A rod that links a pipette's thumb button to its piston. Heights are from its lower end, at rest and full volume.

- The lower end pushes on a flat piston head, which a spring presses up against it.
- Guide bush with a 2.5 mm square hole, z 1.5 to 7.5. As the rod goes down, the hole reaches up to z 29.3 on it.
- Turning the button must turn this bush: up to 0.3 N·m.
- Above the bush, a 4 mm bore; from z 40.3 a 4.5 mm bore.
- Upper stop: the underside of a steel washer with a 3.2 mm bore, at z 66.3. The rod must halt there, with about 450 N if the button is let go.
- Button: a blind hole from z 98.8 to 107.5, round at 2.92 mm, then a 2.22 mm square for the last 4 mm.
- Thumb force 30 N.
- Wiped with ethanol; 50,000 a year.

A thin rod with one thick spot suits cold heading: wire of 3 mm is cut, the collar is upset and the squares are formed, with hardly any waste. Stainless 304 heads well and stands ethanol.

The collar is 4.3 mm across and 2 mm long, its top at z 66.3. It passes the 4.5 mm bore and can't pass the washer.

The lower square is 2.3 mm, an easy slide in the 2.5 mm hole. It runs 32 mm up, 2.7 mm beyond the highest point that the bush reaches. At 0.3 N·m its shear is about 300 / (0.208 × 2.3³) = 119 MPa, which 304 bears once cold forming has hardened it.

The top 4 mm carries a second 2.3 mm square, pressed into the button's. The round part below it is 0.08 mm over the button's hole, so the button stays on and can't turn.

CAD program (FreeCAD, mm):

```python
"""Operating rod."""

import FreeCAD as App
import Part
from FreeCAD import Vector

PITCH = 0.8
TURNS = 20
STROKE = TURNS * PITCH
BLOW_OUT = 5
ROD_D, ROD_L = 3, 107.5
SPIGOT_L = 10.5
SQUARE = 2.3
SQUARE_L = 32
TANG_L = 4
HUB_L = 6
CAL_RANGE = 1.2
COLLAR_D = 4.3
COLLAR_H = 2
STOP_LIP = 0.8
PILOT_L = 1.2
SEAT_T = 1.2
HEAD_H = 7.8
HANDLE_Z = 163.5
WHEEL_Z = 242.5
SPIGOT_Z = HANDLE_Z - SPIGOT_L
SEAT_Z = SPIGOT_Z + PILOT_L + BLOW_OUT
HEAD_Z = SEAT_Z + SEAT_T + STROKE
ROD_Z = HEAD_Z + HEAD_H
CAL_Z = WHEEL_Z + HUB_L + CAL_RANGE
STOP_Z = CAL_Z + STOP_LIP


def rims(cylinder):
    """The two end circles of a cylinder."""
    return [e for e in cylinder.Edges if isinstance(e.Curve, Part.Circle)]


r, stop = ROD_D / 2, STOP_Z - ROD_Z
rod = Part.makeCylinder(r, ROD_L)
rod = rod.makeChamfer(0.3, rims(rod))
collar = Part.makeCylinder(COLLAR_D / 2, COLLAR_H, Vector(0, 0, stop - COLLAR_H))
collar = collar.makeFillet(0.2, rims(collar))
rod = rod.fuse(collar).removeSplitter()

for start, length in ((0, SQUARE_L), (ROD_L - TANG_L, TANG_L)):  # squares for the bush and for the button
    waste = Part.makeCylinder(ROD_D, length, Vector(0, 0, start))
    square = Part.makeBox(SQUARE, SQUARE, length, Vector(-SQUARE / 2, -SQUARE / 2, start))
    rod = rod.cut(waste.cut(square))

result = rod.removeSplitter()
Part.show(result)
```
